- Keeps steel swarf and weld beads off a magnet bar that travels just above a tank wall. Pulled off, it must take the swarf with it.
- Datum: middle of the bar's top face; x across, y along the travel, z up, mm.
- It wraps a nylon tray 335.4 wide. The tray's floor is at z = −31 and its end faces at y = ±61.5, joined by 6 × 6 ramps. The end faces go up to z = −13.5.
- M4 screws enter the end faces at x = ±110, z = −18.5.
- The wall lies at z = −47 on flat plate, and up to 8 nearer on curved tanks. Beads are 6 high.
- Wheels start at x = ±175.
- Every millimetre between magnets and wall costs about 190 N of pull.
- Wet, abrasive work. 60 a year.

The gap decides the thickness. On a curved tank about 8 of the 16 mm below the tray are gone, and a bead takes 6 more, so 2 mm are left for the cover and some air. I use 1 mm, which leaves 1 mm over the bead.

The sheet has to be non-magnetic. Ordinary steel would stick to the bar, lead flux past the wall and hold the swarf after removal. Stainless 304 lets go, resists rust and wears better than the nylon behind it.

It is laser cut and bent four times by 45°, with a 1 mm inner radius that matches the tray's edges. The ramps at both ends lift the robot over a bead it touches, in either direction of travel. It is as wide as the tray, so 7 mm stay free to each wheel. Four 4.5 mm holes in the upright ends keep the screw heads away from the wall.

The part in CadQuery (millimetres):

```python
"""Rear magnet cover."""

import math
import cadquery as cq

CLEARANCE = {3: 3.4, 4: 4.5, 5: 5.5, 6: 6.6, 8: 9, 16: 17.5}  # ISO 273, medium
BAR_LENGTHS = {"Front": 120, "Rear": 100}  # along y
POLE_WIDTH, LINK_WIDTH, MAGNET_T, MAGNET_JOINT = 80, 45, 30, 0.5
POLE_PITCH = POLE_WIDTH + LINK_WIDTH + 2 * MAGNET_JOINT
BAR_WIDTH = 2 * POLE_PITCH + POLE_WIDTH
RIB_T = 5
CAGE_FLOOR, CAGE_WALL, CAGE_PLAY, CAGE_NOSE, SKID_RAMP, MAGNET_COVER_T = 1, 1.5, 0.4, 6.5, 6, 1
CAGE_WIDTH, CAGE_TOP = BAR_WIDTH + CAGE_PLAY + 2 * CAGE_WALL, -13.5
MAGNET_COVER_SCREW_X, MAGNET_COVER_SCREW_Z = 110, -18.5


def skid_line(length, offset):
    """Down one nose of the cage, along its ramps and its floor, and up the other, offset outward."""
    end, low = length / 2 + RIB_T + CAGE_NOSE, -MAGNET_T - CAGE_FLOOR
    miter = offset * math.tan(math.radians(45 / 2))
    half = [
        (end - SKID_RAMP + miter, low - offset),
        (end + offset, low + SKID_RAMP - miter),
        (end + offset, CAGE_TOP),
    ]
    return [(-y, z) for y, z in half[::-1]] + half


def skid_block(length, offset, radius):
    """A solid block below the cage's top, with its four bends rounded."""
    return (
        cq.Workplane("YZ")
        .polyline(skid_line(length, offset))
        .close()
        .extrude(CAGE_WIDTH / 2, both=True)
        .edges("|X and (not >Z)")
        .fillet(radius)
    )


def magnet_cover(length):
    """A ramped skid of non-magnetic sheet. Unscrewed and pulled off with the cage, it takes the swarf with it."""
    t = MAGNET_COVER_T
    return (
        skid_block(length, t, 2 * t)
        .cut(skid_block(length, 0, t))
        .copyWorkplane(cq.Workplane("XZ", origin=(0, -length, MAGNET_COVER_SCREW_Z)))
        .pushPoints([(-MAGNET_COVER_SCREW_X, 0), (MAGNET_COVER_SCREW_X, 0)])
        .hole(CLEARANCE[4])
    )


result = magnet_cover(BAR_LENGTHS["Rear"])
```
